Datum: the robot's centre at floor level, nose toward -y.

- Closes a robot's dust bin, and carries the handle that lifts it out.
- Bin: x = ±77, y = -13 to 63, corners of radius 8, the one at +x, +y bevelled by 18. Its walls are 1.6 thick, with the rim at z = 67.2.
- Two lugs on the bin's sides, at y = 30, 16 long, have their undersides at z = 57 and reach x = ±77.8 there, ±78 at the rim.
- A soft foam gasket, 3 thick, lies on the rim and must be set to 2.1. It pushes back with about 12 N in all (estimate). Behind y = 39 it also seals the tops of the filters' guides, which reach x = ±51.8, and of the HEPA filter's frame.
- Filters stand from y = 41 back, within x = ±50, up to z = 67.1.
- Handle: a bail with arms at x = ±41 to 46, turning on 2 mm pins at y = 25, z = 72.9.
- Above: a lid at z = 78, with ribs down to 74.4 beyond x = ±62.
- Beside: well walls at x = ±80.2 at the rim, ±79.6 at z = 54.
- Suction of 3,000 Pa presses it down with up to 35 N.
- Opened by hand at each emptying; 30,000 a year.

Two catches have to squeeze a gasket that runs all round, so stiffness decides the shape. The plate is clear polycarbonate, 1.6 mm thick, which shows how full the bin is.

A frame rib 6.5 mm high runs round the handle on top and clears the lid by 0.6 mm. Two ribs tie each catch to it. Below, two cross ribs 12 mm deep stiffen the middle against suction. They stop short of the filters, and a shallow lip centres the cover in the bin.

The catches hang at y = 30, near the middle of the gasket's load. Their barbs reach 0.9 mm under the lugs. The arms spring outward by 1.1 mm to pass the lugs, which widen toward the rim; this is done with the bin out of the robot. Windows over the barbs let the mould reach them without slides.

The arms decide the material. They are 12.3 mm long down to the barb and up to 1.7 mm thick at the root, so each closing strains them by about 1.5 × 1.7 × 1.1 / 12.3² = 1.9%. ABS stands only about 1.1% time after time; clear polycarbonate stands about 2.4%. It is sensitive to notches, so the arms meet the plate in a radius of 1 mm on either side of their windows, on the face that each closing stretches. It makes the cover about 4 g heavier than ABS would, and the gasket's adhesive must be free of solvents, which crack it.

The handle turns in two lugs inside the frame. Their bore runs on through the frame rib, so the pins are pushed in from the sides.

The part in build123d (millimetres):

```python
"""Bin cover, of clear polycarbonate, which its catches need."""

from functools import cache
from math import sqrt
from build123d import *

def pairs(*places):
    return [(side * x, y) for x, y in places for side in SIDES]


SIDES = (1, -1)
THIN = 1.6
DRAFT, FINE, SHUT_OFF = 1, 0.6, 3
PLAY = 0.2
ROOT = 0.6
SOLE = 0.01  # how far the foot of a rounded rib or boss reaches into its wall
PIN_D = 2
BODY_R = 165
BIN = (-77, 77, -13, 63)
BIN_TOP = 68.5
BIN_KEY = 18  # one bevelled corner, so that the bin goes in one way only
GASKET_SET = 2.1
FILTER_W = 100
FILTER_Y = 41
CATCH_W = 16
CATCH_Y = 30
CATCH_Z = 57
BIN_RIM = BIN_TOP - 1.3
COVER_RIBS = (10, 36)
COVER_RIB_H = 12
COVER_Z = BIN_RIM + GASKET_SET
COVER_RIB_T, COVER_FRAME, COVER_FRAME_H, CATCH_RIB_H = 1.4, (-50, 50, -10.5, 60.5), 6.5, 3  # ribs on the cover's top keep its edges down on the gasket
HANDLE_X = 41
HANDLE_Y = 25
HANDLE_W = 5
HANDLE_T = 4
HANDLE_Z = COVER_Z + THIN + HANDLE_T / 2


def rect(x0, x1, y0, y1, r=0):
    with BuildSketch(mode=Mode.PRIVATE) as sketch:
        with Locations(((x0 + x1) / 2, (y0 + y1) / 2)):
            RectangleRounded(abs(x1 - x0), abs(y1 - y0), r) if r else Rectangle(abs(x1 - x0), abs(y1 - y0))
    return sketch.sketch


def plates(w, h, places=((0, 0),), r=0):
    with BuildSketch(mode=Mode.PRIVATE) as sketch:
        with Locations(*places):
            RectangleRounded(w, h, r) if r else Rectangle(w, h)
    return sketch.sketch


def discs(d, places=((0, 0),)):
    with BuildSketch(mode=Mode.PRIVATE) as sketch:
        with Locations(*places):
            Circle(d / 2)
    return sketch.sketch


def figure(points):
    """A polygon; a third number rounds that corner."""
    with BuildSketch(mode=Mode.PRIVATE) as sketch:
        Polygon(*[p[:2] for p in points], align=None)
        for x, y, r in (p for p in points if len(p) == 3):
            fillet(sketch.vertices().sort_by_distance((x, y, 0))[0], r)
    return sketch.sketch


def grown(outline, by):
    with BuildSketch(mode=Mode.PRIVATE) as sketch:
        add(outline)
        offset(amount=by)
    return sketch.sketch


def both(outline):
    """The outline and its mirror image on the other side of the robot."""
    with BuildSketch(mode=Mode.PRIVATE) as sketch:
        add(outline)
        mirror(about=Plane.YZ)
    return sketch.sketch


def prism(sketch, z0, z1, lean=DRAFT, on=Plane.XY):
    """The sketch extruded from z0 to z1; its sides lean in by the draft on the way."""
    base = on.offset(z0)
    solids = extrude(base * sketch, z1 - z0, dir=on.z_dir, mode=Mode.PRIVATE).solids()
    if lean:
        sides = lambda solid: [f for f in solid.faces() if abs(f.normal_at().dot(on.z_dir)) < 0.5]
        solids = [s.draft(sides(s), base, lean if z1 > z0 else -lean) for s in solids]
    return Part(solids)


def pad(sketch, z0, z1, lean=DRAFT, on=Plane.XY):
    add(prism(sketch, z0, z1, lean, on))


def pocket(sketch, z0, z1, lean=DRAFT, on=Plane.XY):
    add(prism(sketch, z0, z1, lean, on), mode=Mode.SUBTRACT)


def edges_at(body, z):
    return body.edges().filter_by(lambda e: all(abs((e @ t).Z - z) < 0.001 for t in (0, 0.3, 0.7)))


def rooted(sketch, foot, top, r, lean=DRAFT):
    """A rib or boss with a radius at its foot. Its sole lies just within the wall that it stands on."""
    way, bodies = 1 if top > foot else -1, []
    level = foot - way * SOLE
    for face in sketch.faces():
        body = (prism(grown(face, 1.5 * r), level, level - way * 0.4, 0) + prism(face, level, top, lean)).solid()
        bodies.append(body.fillet(r, [e for e in edges_at(body, level) if (Pos(0, 0, level) * face).distance_to(e @ 0.5) < r / 2]))
    return bodies


def bore(d, places, z0, z1, on=Plane.XY):
    pocket(discs(d, places), z0, z1, 0, on)


def cut(*solids):
    add([s for solid in solids for s in solid.solids()], mode=Mode.SUBTRACT)


ACROSS = Plane.YZ  # sketches of (y, z), extruded along x
AHEAD = Plane.XZ  # sketches of (x, z), extruded toward the nose


def bin_plan(by=0, ends=0):
    x0, x1, y0, y1, r = BIN[0] - by - ends, BIN[1] + by + ends, BIN[2] - by, BIN[3] + by, 8 + by
    key = BIN_KEY + ends + by * (2 - sqrt(2))
    return figure([(x0, y0, r), (x1, y0, r), (x1, y1 - key, r), (x1 - key, y1, r), (x0, y1, r)])


def catch_windows():
    """Openings of the cover over the barbs of its catches, whose arms lean with them."""
    return prism(plates(1.2, CATCH_W - 2.2, pairs((BIN[1] + 0.4, CATCH_Y))), CATCH_Z - 0.05, COVER_Z + THIN + CATCH_RIB_H, -SHUT_OFF)


@cache
def make_bin_cover():
    """A frame stiffens it round the handle. Each catch's arm is wider than its barb, and hangs from two ribs of that frame."""
    top, reach = COVER_Z + THIN, BIN[1] + 1
    catch = figure([(reach - 0.9, COVER_Z), (reach + 1.9, COVER_Z), (reach + 1.15, CATCH_Z - 2.6), (reach + 0.2, CATCH_Z - 2.6), (reach - 1.1, CATCH_Z - 0.7), (reach - 1.1, CATCH_Z)])
    # The wings meet the plate in a radius, as polycarbonate cracks from sharp corners; what stands above the plate's underside is trimmed off below
    wings = figure([(reach - 1.5, COVER_Z + 1), (reach + 1.9, COVER_Z + 1), (reach + 1.9, COVER_Z), (reach + 1.15, CATCH_Z - 2.6), (reach + 0.35, CATCH_Z - 2.6), (reach + 0.2, COVER_Z + SOLE, 1), (reach - 1.5, COVER_Z + SOLE)])
    frame = grown(rect(*COVER_FRAME, 2), COVER_RIB_T / 2) - grown(rect(*COVER_FRAME, 2), -COVER_RIB_T / 2)
    catch_ribs = both(Sketch() + [rect(COVER_FRAME[1], reach + 1, y - COVER_RIB_T / 2, y + COVER_RIB_T / 2) for y in (CATCH_Y + side * (CATCH_W / 2 + 0.5) for side in SIDES)])
    lip = bin_plan(-THIN - 0.3) - bin_plan(-THIN - 1.8) - rect(-FILTER_W / 2 - 3.3, FILTER_W / 2 + 3.3, FILTER_Y, BIN[3])
    with BuildPart() as cover:
        for side_view, width, end in ((catch, CATCH_W - 2, CATCH_Z - 3), (wings, CATCH_W + 2, CATCH_Z + 2)):
            add(prism(both(side_view), -BIN[3], 0, 0, AHEAD) & prism(plates(2 * BODY_R, width, [(0, CATCH_Y)]), COVER_Z, end))
        pad(bin_plan(-0.3) + plates(2 * reach + 3.8, CATCH_W + 4, [(0, CATCH_Y)], 1), COVER_Z, top, 0)
        add(rooted(frame, top, top + COVER_FRAME_H, ROOT, FINE))
        add(rooted(catch_ribs, top, top + CATCH_RIB_H, 0.4, FINE))
        cut(catch_windows())
        add(rooted(lip, COVER_Z, BIN_RIM - 1.5, 0.4, 0))
        add(rooted(plates(2 * (BIN[1] - 2.8), COVER_RIB_T, [(0, y) for y in COVER_RIBS]), COVER_Z, COVER_Z - COVER_RIB_H, ROOT, FINE))
        pad(plates(HANDLE_W - 1, 5.4, pairs((HANDLE_X - HANDLE_W / 2 + 0.3, HANDLE_Y)), 0.8), top, HANDLE_Z + 2.4)
        # The handle's pins go in through the frame
        bore(PIN_D + PLAY, [(HANDLE_Y, HANDLE_Z)], BIN[0], BIN[1], ACROSS)
    return cover.part


result = make_bin_cover()
```
